Each gear motor of a classroom robot car needs a block that holds it upright on the car's deck. Pupils build and strip the car every year. Datum: middle of the block's footprint on the deck, x along the car, z up, in mm.

- The motor's flat side lies against the block. Its two 3.1 mm holes are at x 0, z 3.25 and 20.75; its case is 18.8 thick and 22.4 high.
- The deck is 4 thick. It has 3.4 holes at x ±4.5, and slots at x ±11, each 3.5 long in x and 5.2 wide.
- The kit holds M3 x 10 and M3 x 30 cap screws, and M3 nuts 2.4 high.
- The wheel's load, up to 4 N, acts 37 outside the motor's flat side. The motor's torque reaches 0.08 N m.
- The motor must not turn on the deck by more than 1 degree.
- 120,000 a year.

Yearly stripping calls for metal threads, so the block is aluminium. At 120,000 a year it should need little cutting: it is sawn from 25 x 5 mm flat bar, and only the foot is milled.

Milling leaves two lugs, 3 mm wide and 3 mm high, that drop into the deck's slots. Their 0.2 mm of play across the slots, over 22 mm, holds the motor within about 0.5 degrees. Chamfers of 0.5 mm lead them in.

The long screws pass the motor's 18.8 mm, the block's 5 and a nut's 2.4, 26.2 of their 30 mm. The short ones have 6 mm left above the deck, so the foot is tapped 7.5 mm deep. The lower cross hole passes between these threads with 1.4 mm of metal on each side.

The floor pushes the wheel up and tips the block over its inner edge: 4 x 42 = 168 N mm over a 2.5 mm lever is 67 N, shared by two M3 screws. At 24 mm high, the block leaves 1.65 mm beyond each cross hole.

CAD program (CadQuery, mm):

```python
"""Motor block. Two bolts across it carry the gear motor; its foot has two lugs that locate it and two tapped holes for the deck screws."""

import cadquery as cq

M3_CORE = 2.5
M3_LEAD_IN = 3.4
M3_CORE_EXTRA = 1.5
M3_POINT = 0.75
BOLT_PITCH = 17.5
BLOCK_W, BLOCK_T, BLOCK_H, BLOCK_SCREWS, BLOCK_THREAD, BLOCK_HOLE, BLOCK_LEAD_IN = 25, 5, 24, 9, 7.5, 3.2, 3.8
LUG_W = 3
LUG_H = 3
LUG_LEAD_IN = 0.5
LUG_PITCH = BLOCK_W - LUG_W


def row(count, pitch):
    return [(k - (count - 1) / 2) * pitch for k in range(count)]


def tapped_m3(depth):
    """The room of a blind M3 hole that goes down from z = 0: lead-in, thread, core hole and drill point."""
    mouth, core, floor = M3_LEAD_IN / 2, M3_CORE / 2, -depth - M3_CORE_EXTRA
    return (
        cq.Workplane("XZ")
        .polyline([(0, 0), (mouth, 0), (1.5, 1.5 - mouth), (1.5, -depth), (core, -depth), (core, floor), (0, floor - M3_POINT)])
        .close()
        .revolve(360, (0, 0), (0, 1))
    )


block = (
    cq.Workplane("XY")
    .box(BLOCK_W, BLOCK_T, BLOCK_H, centered=(True, True, False))
    .pushPoints([(x, 0) for x in row(2, LUG_PITCH)])
    .rect(LUG_W, BLOCK_T)
    .extrude(-LUG_H)
    .faces("<Z")
    .edges()
    .chamfer(LUG_LEAD_IN)
)
block = (
    block.copyWorkplane(cq.Workplane("XZ", origin=(0, -BLOCK_T / 2, BLOCK_H / 2)))
    .pushPoints([(0, z) for z in row(2, BOLT_PITCH)])
    .cskHole(BLOCK_HOLE, BLOCK_LEAD_IN, 90)
)
screw_hole = tapped_m3(BLOCK_THREAD).rotate((0, 0, 0), (1, 0, 0), 180)
for x in row(2, BLOCK_SCREWS):
    block = block.cut(screw_hole.translate((x, 0, 0)))

result = block
```
